A drone's body skin is made in upper and lower parts, 2 mm thick, that meet edge to edge at mid height. This part backs the seam on the left side. It joins the parts and gives their screws a thread, since nobody can reach inside with a nut.

Positions are behind the nose; angles are about the body's axis, from the seam.

- Skin: inside radius 100.5 mm, straight from 430 to 1,622. The tail's joint ring starts at 1,600.
- Upper skin: bonded, with six M4 × 6 screws from 900 to 1,340 at 88 pitch, 4.5° above the seam.
- Lower skin ahead of 815: bonded.
- Belly pan behind it, removable: M4 × 6 screws at 828, 1,076 and 1,408, 7.5° below.
- Frames inside can be notched up to 3 mm deep and 30° wide.
- Each screw: 100 N outward.
- 60 a year.

Threads that last in a thin strip call for metal and self-clinching nuts. 5052 aluminium, 1.9 mm thick, is soft enough to roll and to press the nuts into. With 2 mm of skin, the M4 × 6 screw just fills the nut.

The strap runs from 430 to the tail's ring at 1,600, so it is 1,170 mm long. It is cut flat by laser and rolled to an outside radius of 100.5 mm, to lie against the skin for bonding.

An arc of 26° makes it about 46 mm wide. Each skin gets nearly 23 mm of land, and the lower row of nuts still has 9.6 mm from hole centre to edge. The frames' notches hold it with room to spare.

The nine 5.4 mm nut holes are drilled after rolling, each pointing at the axis, so the screws enter square to the skin.

CAD program (CadQuery, mm):

```python
"""Left seam strap."""

import math
import cadquery as cq

T_SEAM = 1.9
CLINCH_HOLE = 5.4
BODY_R = 102.5
SKIN = 2
BORE_R = BODY_R - SKIN
STRAP_X, STRAP_ARC = (-430, -1600), 26
SEAM_SCREWS = [(-900 - 88 * k, 4.5) for k in range(6)]  # x, and degrees above the seam
PAN_SCREWS = [(x, -7.5) for x in (-828, -1076, -1408)]


def polar(radius, angle):
    return radius * math.cos(math.radians(angle)), radius * math.sin(math.radians(angle))


def radial(angle):
    """Outward from the body's axis; 0 is to the left, 90 up."""
    return cq.Vector(0, *polar(1, angle))


inside_r = BORE_R - T_SEAM
half_arc = STRAP_ARC / 2

result = (
    cq.Workplane("YZ", origin=(STRAP_X[1], 0, 0))
    .moveTo(*polar(BORE_R, -half_arc))
    .threePointArc((BORE_R, 0), polar(BORE_R, half_arc))
    .lineTo(*polar(inside_r, half_arc))
    .threePointArc((inside_r, 0), polar(inside_r, -half_arc))
    .close()
    .extrude(STRAP_X[0] - STRAP_X[1])
)

for x, angle in SEAM_SCREWS + PAN_SCREWS:
    plane = cq.Plane(origin=(x, 0, 0), xDir=(1, 0, 0), normal=radial(angle))
    result = result.cut(cq.Workplane(plane).circle(CLINCH_HOLE / 2).extrude(BODY_R + 1))
```
